This is the see-through middle of a flow cell, in which well water rises past a sonde's sensors. Both ends are alike; sizes run from either end face.

- The end faces stand on shoulders in two caps, 140 mm apart.
- Each cap has a 45.2 mm socket, 13 mm deep, opening to 46.5 mm over its outer 2.5 mm. A 41 x 2 O-ring on the tube must seal in it, and the tube must be guided before the O-ring is squeezed.
- A bought spiral retaining ring for a 47.6 mm shaft (free bore 45.4, 1.25 thick) goes on from the end. Its far face sits at 17.6 mm and pulls the tube home.
- Two locking rings of 48.8 mm bore slide along the outside.
- The sensors are 33 mm across.
- Load: 1.7 bar inside, and 273 N through each retaining ring.
- Washed often; -10 to 60 °C; 1,000 a year.

Stock clear PVC pipe, 1-1/2 inch Schedule 80, suits the job: 48.26 mm outside passes the locking rings, and the 38.1 mm bore leaves 2.5 mm round the sensors. Only the ends are turned, so the middle keeps its clear extruded surface.

The O-ring's groove is 41.9 mm across and 2.7 mm wide, centred 8 mm from the end. That squeezes the cord by 17% and lets the nose enter first. The wall under it is 1.9 mm, at 1.7 MPa under 1.7 bar.

The nose is 45 mm, so the retaining ring passes loosely over the O-ring's groove. From 13 to 15 mm a ramp opens it to the 47.6 mm land, and it drops into a 45.9 mm groove that starts at 16.35 mm. Being larger than the free bore, the groove keeps the ring clinging. Its flank carries 273 N at 2.2 MPa.

The part in build123d (millimetres):

```python
"""Tube."""

from build123d import *

SEAM = 0.6  # gap that stays open between cap and locking ring, so that the locking ring draws the tube home
RING_DEPTH = 17  # from the locking ring's open end to its lip, which bears on the retaining ring
SPIGOT_L = 13
TUBE_D, BORE = 48.26, 38.1
TUBE_L = 140  # from end face to end face
NOSE_D, NOSE_CHAMFER = 45, 0.6  # smaller than the free retaining ring, which so passes over the gland
LAND_D, LAND_RAMP, LAND_END = 47.6, 2, 20.5  # the ramp opens the retaining ring
CORD = 2
GLAND_D, GLAND_W, GLAND_AT = 41.9, 2.7, 8  # 17% squeeze, 2% stretch; the nose is guided before the O-ring meets the lead-in
CLIP_WALL, CLIP_T = 3.3, 1.25  # spiral retaining ring for a 1-7/8 inch shaft, free bore 45.4
CLIP_GROOVE_D, CLIP_GROOVE_W = 45.9, 1.5
CLIP_AT = SEAM + RING_DEPTH - CLIP_T

with BuildPart() as tube:
    with BuildSketch(Plane.XZ):
        Polygon((BORE / 2, 0), (NOSE_D / 2 - NOSE_CHAMFER, 0), (NOSE_D / 2, NOSE_CHAMFER), (NOSE_D / 2, SPIGOT_L), (LAND_D / 2, SPIGOT_L + LAND_RAMP),
                (LAND_D / 2, LAND_END), (TUBE_D / 2, LAND_END + NOSE_CHAMFER), (TUBE_D / 2, TUBE_L / 2), (BORE / 2, TUBE_L / 2), align=None)
        with Locations((GLAND_D / 2, GLAND_AT)):
            Rectangle(CORD, GLAND_W, align=(Align.MIN, Align.CENTER), mode=Mode.SUBTRACT)
        with Locations((CLIP_GROOVE_D / 2, CLIP_AT)):
            Rectangle(CLIP_WALL, CLIP_GROOVE_W, align=Align.MIN, mode=Mode.SUBTRACT)
    revolve(axis=Axis.Z)
    mirror(about=Plane.XY.offset(TUBE_L / 2))

result = tube.part
```
